A robot's hollow foot needs its underside closed, and a place inside for the supply socket. Heights are from the mounting face, angles from the cable's exit.
- Seat: a ring face at 5.5 mm in a recess of Ø156.8; the bore above it is Ø134.
- Three M4 threads in that face, on Ø146 at 60, 180 and 300°.
- Nothing, screw heads included, may stand below the mounting face.
- An M17 panel socket, 21 mm up, faces the exit from about 35 mm behind the axis. The plug must have room in front of it.
- A rubber bushing with an 8 mm groove grips the inner wires about 45 mm up, above the socket.
- The cable's grommet, 72.5 mm from the axis, rests on this part.
- Free height inside: 89 mm.
- Plugging in takes up to 50 N.
- Splashes must stay out; a stuck-on patch is allowed.
- 5,000 a year.

One piece of sheet can be both lid and bracket. I stamp a Ø156 disc from 1.9 mm 5052-H32, which bends without cracking, and turn a 32 mm wide tab up out of its own middle. The tab stands 52 mm high and carries the socket's 17.2 mm hole with the 8 mm bushing hole above it.

The window left by the tab is 38 mm wide and opens toward the cable's exit, so it gives the plug room. A patch closes it afterwards. The window is wider than the tab, which leaves 3 mm of relief on each side of the bend, and the inside radius is 2 mm.

Pushing the plug in with 50 N at 17.4 mm above the underside bends the tab by 870 Nmm. Its section of 32 x 1.9 mm then sees 45 MPa, far below yield.

The underside lies 3.6 mm above the mounting face, which hides M4 button heads.

The part in OpenSCAD (millimetres):

```openscad
// Foot cover.
// Its tab carries the socket, and is bent up out of a window. Z = 0 is the underside, 3.6 mm above the mounting face; X points to the cable's exit.

$fn = 96;
eps = 0.01;

CLEARANCE = 4.5;  // M4
BUSHING_WALL = 2;
BUSHING = 4;
BUSHING_HOLE = BUSHING + 2 * BUSHING_WALL;

COVER = 156;
COVER_SHEET = 1.9;
COVER_RECESS = 5.5;
COVER_CIRCLE = 146;
TAB_AT = -36;
TAB_WIDTH = 32;
TAB_HEIGHT = 52;
BASE_SOCKET = 17;
SOCKET_HEIGHT = 21;
TAB_BUSHING_AT = 42;  // above the underside; the inner wires are gripped there

COVER_SCREWS = [60, 180, 300];
COVER_UNDER = COVER_RECESS - COVER_SHEET;
TAB_BEND = 2;
TAB_WINDOW = [TAB_HEIGHT + 10, TAB_WIDTH + 6];
WINDOW_AT = TAB_AT - TAB_BEND + TAB_WINDOW[0] / 2 - 3;

t = COVER_SHEET;
root = TAB_AT - TAB_BEND;

function arc(centre, r, from, to, steps = 24) =
    [for (k = [0:steps]) let (a = from + (to - from) * k / steps) centre + r * [cos(a), sin(a)]];

module sheet() {
    linear_extrude(t)
        difference() {
            union() {
                difference() {
                    circle(COVER / 2, $fn = 360);
                    translate([WINDOW_AT, 0])
                        offset(r = 1)
                            square([TAB_WINDOW[0] - 2, TAB_WINDOW[1] - 2], center = true);
                }
                translate([root - 3, 0])
                    square([6, TAB_WIDTH], center = true);
            }
            for (a = COVER_SCREWS)
                rotate(a)
                    translate([COVER_CIRCLE / 2, 0])
                        circle(CLEARANCE / 2);
        }
}

module tab() {
    bend = [root, t + TAB_BEND];
    rotate([90, 0, 0])
        linear_extrude(TAB_WIDTH, center = true)
            polygon(concat(
                [[root - 1, 0]],
                arc(bend, TAB_BEND + t, -90, 0),
                [[TAB_AT + t, TAB_HEIGHT], [TAB_AT, TAB_HEIGHT]],
                arc(bend, TAB_BEND, 0, -90),
                [[root - 1, t]]
            ));
}

module tab_hole(r, z) {
    translate([TAB_AT - eps, 0, z])
        rotate([0, 90, 0])
            cylinder(r = r, h = t + 2 * eps);
}

difference() {
    union() {
        sheet();
        tab();
    }
    tab_hole(BASE_SOCKET / 2 + 0.1, SOCKET_HEIGHT - COVER_UNDER);
    tab_hole(BUSHING_HOLE / 2, TAB_BUSHING_AT);
}
```
